Back half of a hand-held toy figure's housing. Datum: the figure's vertical axis and the table; pairs are (sideways, height) in mm. Outside it is round: 86 across at height 19, 48 at 70, then a 71 ball centred at 97.5. The front half, wall 2.2, meets it in the axis plane with a 1 mm lip on its inner half. Front bosses end 8 ahead of that plane at (±15.1, 121.7) and (±34.5, 19), for 2.2 screws with 4.2 heads.

It carries:
- a 23 by 5 speaker in a 24.2 rubber cap, facing left against a plane 29.2 off axis, height 97.5; retainer screws at (-24.6, 81.3 and 113.7)
- a cell tray, seated 15 back at (±31.2, 26.5 and 35.5), and its backing plate, 18.5 back
- two 8 by 2 magnets at (±5.2, 29), shut in by a cap that is welded on 37.6 back
- a covered port, 36 by 13.4, at height 13.9, its floor 34.6 back, for a USB-C plug and a memory card. The floor is a plate, welded in; the cover has a 3.6 tail through it at (-16, 18), and catches 6 wide at -7 and 10 on its upper edge and at -11.4 on its lower
- a base plate's rim, radius 37.3, heights 2.4 to 4.35, with a notch 4.3 wide at the back for a key

Falls bring 800 N. Yearly: 10,000.

So many seats on one wall call for injection moulding, and ABS takes the knocks and can be welded. The shell draws straight to the back; only the 22 sound holes need a slide.

The wall is 2.2 mm, to match the front. A rebate in its inner half takes the lip with 0.12 mm play. Four 7 mm tubes reach forward to the front bosses. Their 4.6 mm bore clears the screw heads, and each ends in a 1.6 mm floor that the head clamps.

The speaker slides into a slot between two 1.3 mm ribs, whose mouths are ramped so that the rubber cap isn't caught. Thin crossed ribs stop just at the cell's backing plate and hold it. The magnet pockets open inward and leave about 1.1 mm of skin at the thinnest point. The port is a tunnel with a rebate at its inner end, so its floor plate goes in from inside and an outward pull seats it. A scoop beside the port lets a fingernail under the cover.

The model, in FreeCAD:

```python
"""Rear shell."""

import math
import FreeCAD as App
import Part
from FreeCAD import Vector

HEIGHT = 133
WALL = 2.2
DRAFT, RIB_DRAFT = 1, 0.6
BELLY_R, BELLY_Z = 43, 19
FOOT_ARC, HIP_ARC, SHOULDER_ARC, NECK_ARC = 48, 90, 28, 4
HIP_ANGLE, CHEST_ANGLE = 8, 28
HEAD_R = 35.5
HEAD_Z = HEIGHT - HEAD_R
SOLE_Z, SOLE_R, SOLE_SLOPE, SOLE_EDGE = 0.8, 35.3, 4, 0.5
GATE_PAD = (1.8, 2.4)  # a flat under the foot, beside the seam, where the gate is cut off
GROOVE_Z = (2.4, 4.55)  # takes the base plate's rim
LIP_H, LIP_FROM, SEAM_PLAY = 1, 7, 0.12  # lapped seam
SOUND_D, SOUND_PITCH, SOUND_FIRST = 1.4, 3, 3.2
SOUND_COLUMNS = (8, 8, 6)  # holes in each column behind the seam
PILOT_D = 1.75
CLEAR_D = 2.5
BOSS_D = 4.6
EAR_T = 1.6
LEAD_IN = 0.3
JOIN_Y, TUBE_D, TUBE_BORE, WELL_EDGE = -8, 7, 4.6, 0.5  # the wells stay open: a plug would be a small part
JOIN_R = 28.5
HEAD_JOIN_ANGLE, BODY_JOIN_X = 32, 34.5
HEAD_JOINS = [(s * JOIN_R * math.sin(math.radians(HEAD_JOIN_ANGLE)), HEAD_Z + JOIN_R * math.cos(math.radians(HEAD_JOIN_ANGLE))) for s in (1, -1)]
BODY_JOINS = [(s * BODY_JOIN_X, BELLY_Z) for s in (1, -1)]
SPEAKER_RIM = 2.2
SPEAKER_MAGNET = 13
BAFFLE_X, BAFFLE_HOLE, RIB_T, CLOTH_T = -29.2, 19, 1.3, 0.2
RAMP = (0.5, 1.5)  # the lead-in on each side of the speaker's slot
SEAL_D = 24.2
SEAL_T = 0.9
SEAL_BEAD = 0.6
SEAL_SQUEEZE = 0.35
CLOTH_X = BAFFLE_X - SEAL_SQUEEZE + SEAL_BEAD + SEAL_T
SPEAKER_X = CLOTH_X + CLOTH_T
SPEAKER_BACK_X = SPEAKER_X + SPEAKER_RIM + 0.12
RETAINER_SCREWS = [(-24.6, HEAD_Z + s * 16.2) for s in (1, -1)]
RIM_R = 37.3
KEY_W = 4
CELL = (52, 10, 34.5)
CELL_Y = 11
CELL_FIT = 1.5
CELL_PLATE = (49, 34, 1)
PLATE_Y = CELL_Y + CELL[1] / 2 + CELL_FIT
CRADLE_EAR_Y = 15
CRADLE_X = 31.2
CRADLE_ROWS = (26.5, 35.5)
CRADLE_SCREWS = [(s * CRADLE_X, z) for z in CRADLE_ROWS for s in (1, -1)]
CELL_RIB_X, CELL_RIB_Z, CELL_RIB_SPAN, CELL_RIB_T = 14, 36.5, (48, 23), 1
MAGNET_D = 8
MAGNET_X = 5.2
MAGNET_Z = 29
MAGNET_Y = 40.2
CAP_Y = 37.6
PORT, PORT_CORNER, PORT_Z = (36, 13.4), 2.5, 13.9  # room for a plug's body of 12.35 x 6.5, and for a fingertip on the card
PANEL_Y = 33.4
PANEL_T = 1.2
PANEL_LAP = 1.2
PORT_FLOOR = PANEL_Y + PANEL_T
TAIL_AT = (-16, 18)
TAIL_D = 3.6
CATCHES, CATCH_L, CATCH_H, CATCH_W = [(-7, 1), (10, 1), (-11.4, -1)], 6, 0.35, 1.8  # as (x, upper or lower edge)
NAIL_W = 8
NAIL_FLOOR = 35.9


def tan(degrees):
    return math.tan(math.radians(degrees))


def polar(centre, radius, degrees):
    return (centre[0] + radius * math.cos(math.radians(degrees)), centre[1] + radius * math.sin(math.radians(degrees)))


def arc(centre, radius, start, end, y=0):
    """An arc in the upright plane at y, from one angle to another."""
    points = [polar(centre, radius, a) for a in (start, (start + end) / 2, end)]
    return Part.Arc(*[Vector(x, y, z) for x, z in points]).toShape()


def lines(*points):
    """Straight edges through the (x, z) points."""
    corners = [Vector(x, 0, z) for x, z in points]
    return [Part.makeLine(a, b) for a, b in zip(corners, corners[1:])]


def cone(start, way, length, d, draft=0):
    """A pin of diameter d at start, which grows along its way by the draft."""
    if draft:
        return Part.makeCone(d / 2, d / 2 + length * tan(draft), length, Vector(*start), Vector(*way))
    return Part.makeCylinder(d / 2, length, Vector(*start), Vector(*way))


def pins(places, y0, y1, d, draft=0):
    """Pins along Y at each (x, z), of diameter d at y0."""
    return [cone((x, y0, z), (0, y1 - y0, 0), abs(y1 - y0), d, draft) for x, z in places]


def lead_in(start, way, d):
    """The chamfer at the mouth of a hole."""
    return cone(start, way, LEAD_IN + 0.1, d + 2 * LEAD_IN, -45)


def pilots(places, start, end):
    """Cored holes for the screws, each with its lead-in."""
    return pins(places, start, end, PILOT_D, -RIB_DRAFT) + [lead_in((x, start, z), (0, end - start, 0), PILOT_D) for x, z in places]


def drafted(outline, y0, y1, draft):
    """An outline(y, grow), drawn out from y0 to y1; it grows by the draft."""
    return Part.makeLoft([outline(y0, 0), outline(y1, abs(y1 - y0) * tan(draft))], True, True)


def oblong(at, w, h, r=0):
    def outline(y, grow):
        a, b = w / 2 + grow, h / 2 + grow
        signs = ((1, 1), (-1, 1), (-1, -1), (1, -1))
        if not r:
            points = [Vector(at[0] + i * a, y, at[1] + k * b) for i, k in signs]
            return Part.makePolygon(points + points[:1])
        c = r + grow
        corners = [arc((at[0] + i * (a - c), at[1] + k * (b - c)), c, 90 * n, 90 * n + 90, y) for n, (i, k) in enumerate(signs)]
        edges = []
        for corner, following in zip(corners, corners[1:] + corners[:1]):
            edges += [corner, Part.makeLine(corner.Vertexes[-1].Point, following.Vertexes[0].Point)]
        return Part.Wire(edges)
    return outline


def arcs():
    """The centres of the foot, hip, shoulder and neck arcs, as (radius, z)."""
    foot, hip = (BELLY_R - FOOT_ARC, BELLY_Z), (BELLY_R - HIP_ARC, BELLY_Z)
    shoulder = polar(hip, HIP_ARC - SHOULDER_ARC, HIP_ANGLE)
    start, way = Vector(*polar(shoulder, SHOULDER_ARC + NECK_ARC, CHEST_ANGLE)), Vector(*polar((0, 0), 1, CHEST_ANGLE + 90))
    to_head = Vector(0, HEAD_Z, 0) - start
    run = to_head.dot(way) - math.sqrt((HEAD_R + NECK_ARC) ** 2 - to_head.cross(way).Length ** 2)
    neck = start + way * run
    return foot, hip, shoulder, (neck.x, neck.y)


def foot_angle(at, slope, inset):
    """The angle on the inset foot arc where it meets a line through a point, which rises by the slope."""
    x, z = at[0] - (BELLY_R - FOOT_ARC), at[1] - BELLY_Z
    rise = math.radians(slope)
    return slope + math.degrees(math.asin((z * math.cos(rise) - x * math.sin(rise)) / (FOOT_ARC - inset)))


def flank(inset, low):
    """The figure's outline from an angle on the foot arc up to the crown, inset from its skin."""
    foot, hip, shoulder, neck = arcs()
    chin = math.degrees(math.atan2(neck[1] - HEAD_Z, neck[0]))
    chest = polar(shoulder, SHOULDER_ARC - inset, CHEST_ANGLE), polar(neck, NECK_ARC + inset, CHEST_ANGLE + 180)
    return [
        arc(foot, FOOT_ARC - inset, low, 0),
        arc(hip, HIP_ARC - inset, 0, HIP_ANGLE),
        arc(shoulder, SHOULDER_ARC - inset, HIP_ANGLE, CHEST_ANGLE),
        *lines(*chest),
        arc(neck, NECK_ARC + inset, CHEST_ANGLE + 180, chin + 180),
        arc((0, HEAD_Z), HEAD_R - inset, chin, 90),
    ]


def profile(inset, floor=-6):
    """Half the figure's section above the floor, inset from its skin."""
    low = foot_angle((0, floor), 0, inset)
    base = lines((0, HEIGHT - inset), (0, floor), polar(arcs()[0], FOOT_ARC - inset, low))
    return Part.Face(Part.Wire(base + flank(inset, low)))


def turned(section, angle=360):
    return section.revolve(Vector(0, 0, 0), Vector(0, 0, 1), angle)


def skin(inset):
    """The figure as a solid, inset from its outside."""
    return turned(profile(inset))


def seam_band(outer, inner, start, y0, y1):
    """A strip that follows the seam up both sides and over the crown."""
    way = Vector(0, y1 - y0, 0)
    half = profile(outer, start).extrude(way).cut(profile(inner).extrude(way))
    band = half.fuse(half.mirror(Vector(0, 0, 0), Vector(1, 0, 0))).removeSplitter()
    return band.translated(Vector(0, y0, 0))


def blank_shell():
    """The bare wall of the rear half, with the flange and rib that take the base plate."""
    foot, inner = arcs()[0], FOOT_ARC - WALL
    # rounded edge of the sole
    low = foot_angle((SOLE_R, SOLE_Z + SOLE_EDGE / math.cos(math.radians(SOLE_SLOPE))), SOLE_SLOPE, SOLE_EDGE)
    edge = polar(foot, FOOT_ARC - SOLE_EDGE, low)
    # flange below the groove
    flange = (SOLE_R, GROOVE_Z[0] + (SOLE_R - RIM_R) * tan(SOLE_SLOPE))
    flange_end = foot_angle(flange, SOLE_SLOPE, WALL)
    # rib above the groove
    under = (SOLE_R + 0.2, GROOVE_Z[1] - (SOLE_R + 0.2 - RIM_R) * tan(SOLE_SLOPE))
    over = (under[0], under[1] + RIB_T)
    under_end = foot_angle(under, -SOLE_SLOPE, WALL)
    over_end = foot_angle(over, math.degrees(math.atan2(0.4, RIM_R + 2.2 - under[0])), WALL)
    section = Part.Face(Part.Wire(
        lines(polar(edge, SOLE_EDGE, SOLE_SLOPE - 90), (SOLE_R, SOLE_Z), flange, polar(foot, inner, flange_end))
        + [arc(foot, inner, flange_end, under_end)]
        + lines(polar(foot, inner, under_end), under, over, polar(foot, inner, over_end))
        + flank(WALL, over_end)
        + lines((0, HEIGHT - WALL), (0, HEIGHT))
        + flank(0, low)[::-1]
        + [arc(edge, SOLE_EDGE, low, SOLE_SLOPE - 90)]
    ))
    pad = Part.makeBox(GATE_PAD[0], GATE_PAD[1], 0.5, Vector(SOLE_R, 0, SOLE_Z))
    return turned(section, 180).fuse(pad).removeSplitter()


def slot_mouth():
    """The ramps that lead the speaker into its slot, and each shell over its gasket."""
    width = SPEAKER_BACK_X - BAFFLE_X + 2 * RAMP[0]
    return drafted(oblong(((BAFFLE_X + SPEAKER_BACK_X) / 2, HEAD_Z), width, 60), 0, RAMP[1], -math.degrees(math.atan2(*RAMP)))


def baffle():
    """Half the wall that seals the speaker's rim to the sound holes."""
    wall = drafted(oblong((BAFFLE_X - RIB_T / 2, HEAD_Z), RIB_T, 50), 0, 25, RIB_DRAFT)
    wall = wall.cut(cone((-HEAD_R, 0, HEAD_Z), (1, 0, 0), 10, BAFFLE_HOLE))
    return wall.cut([slot_mouth(), cone((BAFFLE_X + 0.3, 0, HEAD_Z), (-1, 0, 0), 0.8, BAFFLE_HOLE + 1.4, -45)])


def sound_holes():
    places = [(SOUND_FIRST + k * SOUND_PITCH, HEAD_Z + (i - (n - 1) / 2) * SOUND_PITCH) for k, n in enumerate(SOUND_COLUMNS) for i in range(n)]
    return [cone((BAFFLE_X - RIB_T - 0.25, y, z), (-1, 0, 0), 6, SOUND_D) for y, z in places]


def port_outline(more):
    return oblong((0, PORT_Z), PORT[0] + 2 * more, PORT[1] + 2 * more, PORT_CORNER + more)


def port_recess():
    return drafted(port_outline(0), PORT_FLOOR, PORT_FLOOR + 10, RIB_DRAFT)


def nail_scoop():
    """The hollow beside the port, by which a nail gets under the cover's lip."""
    return drafted(oblong((PORT[0] / 2 + 3, PORT_Z), 10, NAIL_W), NAIL_FLOOR, NAIL_FLOOR + 8, 5)


def catch_pockets():
    return [drafted(oblong((x, PORT_Z + s * PORT[1] / 2), CATCH_L + 1, 2 * CATCH_H + 0.6), PORT_FLOOR, PORT_FLOOR + CATCH_W, -4) for x, s in CATCHES]


def make_rear_shell():
    joins, magnets = HEAD_JOINS + BODY_JOINS, [(s * MAGNET_X, MAGNET_Z) for s in (1, -1)]
    seat = SEAL_D / 2 + 0.1
    speaker_rib = drafted(oblong((SPEAKER_BACK_X + RIB_T / 2, HEAD_Z), RIB_T, 50), 0, 28, RIB_DRAFT)
    speaker_rib = speaker_rib.cut([cone((-HEAD_R, 0, HEAD_Z), (1, 0, 0), 15, SPEAKER_MAGNET + 4), slot_mouth()])

    ribs = [speaker_rib, *pins(CRADLE_SCREWS, CRADLE_EAR_Y, BELLY_R, BOSS_D, RIB_DRAFT)]
    middle, width = (BAFFLE_X + SPEAKER_BACK_X) / 2, SPEAKER_BACK_X - BAFFLE_X + RIB_T + RAMP[0]
    for z, y in ((seat + RIB_T / 2 + 0.1, 0), (-seat - RIB_T / 2 - 0.1, 0), (0, seat)):
        ribs.append(drafted(oblong((middle, HEAD_Z + z), width, RIB_T), y, 22, RIB_DRAFT))
    ribs += pins(RETAINER_SCREWS, 0, HEAD_R, BOSS_D, RIB_DRAFT) + pins(joins, JOIN_Y, BELLY_R, TUBE_D, RIB_DRAFT)
    ribs.append(drafted(port_outline(PANEL_LAP + RIB_T), PANEL_Y + 0.2, PANEL_Y + 10.2, RIB_DRAFT))
    ribs += pins(magnets, CAP_Y, BELLY_R, MAGNET_D + 2.8, DRAFT)
    plate_back = PLATE_Y + CELL_PLATE[2]
    for x, w, h in ((0, CELL_RIB_SPAN[0], CELL_RIB_T), *((s * CELL_RIB_X, CELL_RIB_T, CELL_RIB_SPAN[1]) for s in (1, -1))):  # behind the cell plate
        ribs.append(drafted(oblong((x, CELL_RIB_Z), w, h), plate_back, plate_back + 25, RIB_DRAFT))
    ribs.append(Part.makeBox(KEY_W, 2.6, 3, Vector(-KEY_W / 2, RIM_R - 1.3, sum(GROOVE_Z) / 2 - 1.5)))  # key for the base plate
    ribs = baffle().multiFuse(ribs).removeSplitter().common(skin(WALL / 2))

    # for the port panel and the stub of its gate; a lug is left, which shuts the panel's notch behind the cover's tail
    panel, stub = [drafted(outline, PORT_FLOOR, PORT_FLOOR - 8, DRAFT) for outline in (port_outline(PANEL_LAP + 0.1), oblong((PORT[0] / 2 + PANEL_LAP, PORT_Z), 3.4, 3.4))]
    lug = drafted(oblong((-PORT[0] / 2 - 2, TAIL_AT[1]), 4, TAIL_D), PORT_FLOOR, PORT_FLOOR - 8, -DRAFT)
    rebate = panel.fuse(stub).removeSplitter().cut(lug)

    shell = blank_shell().fuse(ribs).removeSplitter()
    shell = shell.cut(pins(joins, JOIN_Y, JOIN_Y + EAR_T, CLEAR_D) + pins(joins, JOIN_Y + EAR_T, BELLY_R, TUBE_BORE, RIB_DRAFT)).removeSplitter()
    # the mouths of the wells, on the outside
    mouths = [e for e in shell.Edges if any(all(v.Y > 0 and math.hypot(v.X - x, v.Z - z) < TUBE_D / 2 for v in e.Vertexes) for x, z in joins)]
    shell = shell.makeFillet(WELL_EDGE, mouths)
    # rebate for the seam lip
    shell = shell.cut(seam_band(WALL / 2 - SEAM_PLAY, WALL + SEAM_PLAY, LIP_FROM - 0.3, -1, LIP_H + 0.2))
    shell = shell.cut(pilots(RETAINER_SCREWS, 0, 14) + sound_holes())
    shell = shell.cut(pilots(CRADLE_SCREWS[:2], CRADLE_EAR_Y, 25.5) + pilots(CRADLE_SCREWS[2:], CRADLE_EAR_Y, 23))
    shell = shell.cut([lead_in((x, CAP_Y, z), (0, 1, 0), MAGNET_D + 0.2) for x, z in magnets])
    shell = shell.cut(pins(magnets, MAGNET_Y, CAP_Y - 1, MAGNET_D + 0.2))
    shell = shell.cut([rebate, port_recess(), nail_scoop(), *catch_pockets()])
    return shell.removeSplitter()


result = make_rear_shell()
Part.show(result)
```
